The highest tracking ball on an indoor quadcopter is carried on the free end of a level 6 mm carbon tube, and its centre must coincide with the tube's end. Design the ball's body for a covering of 0.2 mm reflective tape; once covered it must be at least 25 mm across, with no hole in the side that faces away from the tube. Landings jolt it at about 22 g, and students will sometimes catch it with a hand. The workshop makes 20 a year.

The tube may enter from one side only, so the body has a blind hole that stops at the ball's centre. The tube's end then sets the ball's position by itself, without a gauge. The hole is 6.1 mm across, for a thin layer of glue.

In the sphere alone, the joint would be less than 14 mm long. A tapered neck on the tube's side extends it to 16.5 mm, which helps against a sideways knock. The neck narrows to 7.6 mm, where 0.75 mm of foam surrounds the hole, and it gives the tape a gradual run onto the tube.

Foam keeps the overhanging mass low. The body is turned to 28.6 mm, so it measures 29 mm with tape. The far side stays an unbroken part of the sphere. It is turned from both ends, the neck and hole first.

The part in FreeCAD (millimetres):

```python
"""Top marker. The origin is the ball's centre; the tube, level in use, enters here from +Z."""

from math import cos, radians, sin

import FreeCAD as App
import Part
from FreeCAD import Vector

REFLECTOR_T = 0.2
TOP_ROD_D = 6
TOP_MARKER_D, TOP_NECK_L, TOP_NECK_D = 29, 16.5, 8
NECK_ROOT_ANGLE = 20
GLUE_GAP = 0.1


def neck_root(ball_d):
    """Radius and height at which a marker's neck leaves its ball."""
    return ball_d / 2 * sin(radians(NECK_ROOT_ANGLE)), ball_d / 2 * cos(radians(NECK_ROOT_ANGLE))


def top_ball(inset):
    """Half a section of the ball and its neck, inset so far from the tape's outer face."""
    d = TOP_MARKER_D - 2 * inset
    r, z = neck_root(d)
    arc = Part.Arc(Vector(0, 0, -d / 2), Vector(d / 2, 0, 0), Vector(r, 0, z)).toShape()
    lines = Part.makePolygon([
        Vector(r, 0, z),
        Vector(TOP_NECK_D / 2 - inset, 0, TOP_NECK_L),
        Vector(0, 0, TOP_NECK_L),
        Vector(0, 0, -d / 2),
    ])
    return Part.Face(Part.Wire([arc] + lines.Edges))


marker = top_ball(REFLECTOR_T).revolve(Vector(0, 0, 0), Vector(0, 0, 1), 360)
marker = marker.cut(Part.makeCylinder((TOP_ROD_D + GLUE_GAP) / 2, TOP_NECK_L))

result = marker
Part.show(result)
```
